To keep a drone's folding leg from collapsing on landing, a sprung button must lock it through one of its cheeks, and a fingertip must release it. The button slides in a 5 mm bore whose floor is 12.1 mm behind the cheek's inner face; the cheek is 1.5 mm thick, with a 4 mm hole for each of the leg's two positions and a 2.2 mm slot between them. A 3 mm spring behind it gives 3.5 N at 11 mm length and may be pressed to 7. The landing load across the button is 450 N, the leg must be free to swing while the finger still feels the button, and the button must sink fully behind the cheek when the leg is fitted. Three legs on each of 100 drones a year make 300.

I turn it from 303 stainless, which machines freely and resists corrosion, and blacken it. Three diameters do three jobs.

The body, 4.96 mm across and 8.1 long, guides it in the bore, and its shoulder stops on the cheek's inner face. The collar, 3.96 mm across and 1.5 long, fills the hole and carries the load: 450 N on 12.3 mm² is 37 MPa in shear. The 2 mm stem stands 2.4 mm outside the cheek for the finger and fits the slot.

Pressed by 1.9 mm, the collar is 0.4 mm clear of the cheek while the stem still stands 0.5 proud, so the leg can swing along the slot. At the full 4 mm the body meets the bore's floor, and the stem's tip lies 0.1 mm behind the cheek's inner face.

A 3.2 mm hollow, 7 deep, houses the spring at its shortest and leaves 1.1 mm of solid metal behind the collar.

The model, in CadQuery:

```python
"""Leg button. Its shoulder bears on the cheek, and its collar fills the hole. The collar is clear while the stem still stands proud."""

import cadquery as cq

LOCK_SPRING_L = 11
LOCK_SPRING_BORE = 3.2
LEG_W = 16
CHEEK_T = 1.5
EAR_W = 12.8
BUTTON_TRAVEL = 4
BUTTON_BORE = (5, 12)
BUTTON_HOLE = 4
BUTTON_STEM, BUTTON_PLAY = (2, 2.4), 0.04  # across, and proud of the cheek
CHEEK_Y = LEG_W / 2 - CHEEK_T
BUTTON_ROOM = BUTTON_BORE[1] + CHEEK_Y - EAR_W / 2  # from the cheek to the floor of the bore


def turned(points):
    """A solid about z from (radius, z) points."""
    return cq.Workplane("XZ").polyline(points).close().revolve(360, (0, 0, 0), (0, 1, 0))


TAIL_TAPER = (0.15, 0.6)


def hollow_end(d, end, depth):
    """The rear of a bolt or button, which houses its spring: points from the axis outward."""
    bore = LOCK_SPRING_BORE / 2
    return [(0, end + depth), (bore, end + depth), (bore, end), (d / 2 - TAIL_TAPER[0], end), (d / 2, end + TAIL_TAPER[1])]


BUTTON_END, BUTTON_HOLLOW, BUTTON_TIP, BUTTON_EDGE = BUTTON_TRAVEL - BUTTON_ROOM, LOCK_SPRING_L - BUTTON_TRAVEL, CHEEK_T + BUTTON_STEM[1], 0.2
BUTTON_BODY, BUTTON_COLLAR = BUTTON_BORE[0] - BUTTON_PLAY, BUTTON_HOLE - BUTTON_PLAY

body, collar, stem, edge = BUTTON_BODY / 2, BUTTON_COLLAR / 2, BUTTON_STEM[0] / 2, BUTTON_EDGE
button = turned(
    [
        *hollow_end(BUTTON_BODY, BUTTON_END, BUTTON_HOLLOW),
        (body, 0),
        (collar, 0),
        (collar, CHEEK_T - edge),
        (collar - edge, CHEEK_T),
        (stem, CHEEK_T),
        (stem, BUTTON_TIP - edge),
        (stem - edge, BUTTON_TIP),
        (0, BUTTON_TIP),
    ]
)

result = button
```
